The first gear of a toy's drive sits on its motor's shaft, at about 7,500 rpm and up to 1 N mm. The shaft is 2 mm thick, knurled, and stands 9 mm out of the motor's face, which is the datum.

The gear drives an acetal crown gear of 32 teeth, module 0.5, and must give a reduction of 4. The crown gear's axis crosses the shaft's line at right angles, 14.5 mm from the motor's face, and its teeth lie between 7.7 and 8.9 mm from that axis. Their tips come within 1.75 mm of the shaft's centre line, and the disc that carries them lies 2.8 mm from it. The drive is closed, lightly greased, and should run quietly; 200,000 a year.

A reduction of 4 on 32 teeth means 8 teeth, and at module 0.5 that is a pitch circle of only 4 mm. Standard teeth would be thin at the root, so I shift the profile outward by 0.35 module and shorten the tips to 0.8. The tip radius becomes 2.58 mm, which clears the crown gear's disc by 0.22 mm. The root radius of 1.55 mm clears its tips by 0.2 mm.

Only 0.57 mm of wall is left between root and bore. A hard press could split it, so the bore is 1.96 mm, a light fit on the knurl. The load is small: 1 N mm at 2 mm radius is 0.5 N.

Acetal runs quietly on acetal as long as it is greased, and it is moulded with the gate on an end face, clear of the teeth. The gear is 5 mm long and the mesh 1.2 mm, from 5.6 to 6.8 mm off the motor's face. I set the gear's near end 3.5 mm off that face; anywhere from 2 to 4 mm still covers the mesh and keeps the whole bore on the shaft.

The model, in CadQuery:

```python
"""Pinion. z runs along the shaft, away from the motor; z = 0 is the gear's near end, 3.5 mm from the motor's face."""

import math
import cadquery as cq

MODULE, SHIFT, BACKLASH = 0.5, 0.35, 0.08
PINION = 8
SHAFT = 2


def bore(d, long, lead=0.3):
    """A hole with a lead-in at its mouth."""
    return (
        cq.Workplane("XZ")
        .polyline([(0, -0.1), (d / 2 + lead + 0.1, -0.1), (d / 2, lead), (d / 2, long), (0, long)])
        .close()
        .revolve(360, (0, 0), (0, 1))
    )


def polar(radius, degrees):
    return radius * math.cos(math.radians(degrees)), radius * math.sin(math.radians(degrees))


def gear_outline(teeth, shift, turn=0.0, addendum=1.0):
    """Involute teeth of 20 degrees; the first stands at the angle turn."""
    pressure, pitch = math.radians(20), MODULE * teeth / 2
    base, root, tip = pitch * math.cos(pressure), pitch - MODULE * (1.25 - shift), pitch + MODULE * (addendum + shift)
    involute = lambda a: math.tan(a) - a
    half = lambda r: math.degrees((math.pi / 2 + 2 * shift * math.tan(pressure) - BACKLASH / MODULE / 2) / teeth + involute(pressure) - involute(math.acos(min(1, base / r))))
    start = max(base, root)
    middle = (start + tip) / 2
    outline = cq.Workplane("XY").moveTo(*polar(start, turn - half(start)))
    for k in range(teeth):
        a, b = turn + 360 * k / teeth, turn + 360 * (k + 1) / teeth
        outline = (
            outline.threePointArc(polar(middle, a - half(middle)), polar(tip, a - half(tip)))
            .lineTo(*polar(tip, a + half(tip)))
            .threePointArc(polar(middle, a + half(middle)), polar(start, a + half(start)))
        )
        if start > root:
            outline = outline.lineTo(*polar(root, a + half(start))).lineTo(*polar(root, b - half(start)))
        if k < teeth - 1:
            outline = outline.lineTo(*polar(start, b - half(start)))
    return outline.close()


pinion = gear_outline(PINION, SHIFT, 180 / PINION, 0.8).extrude(5)
pinion = pinion.cut(bore(SHAFT - 0.04, 5, 0.15))  # a light fit on the motor's knurl, so that it doesn't split

result = pinion
```
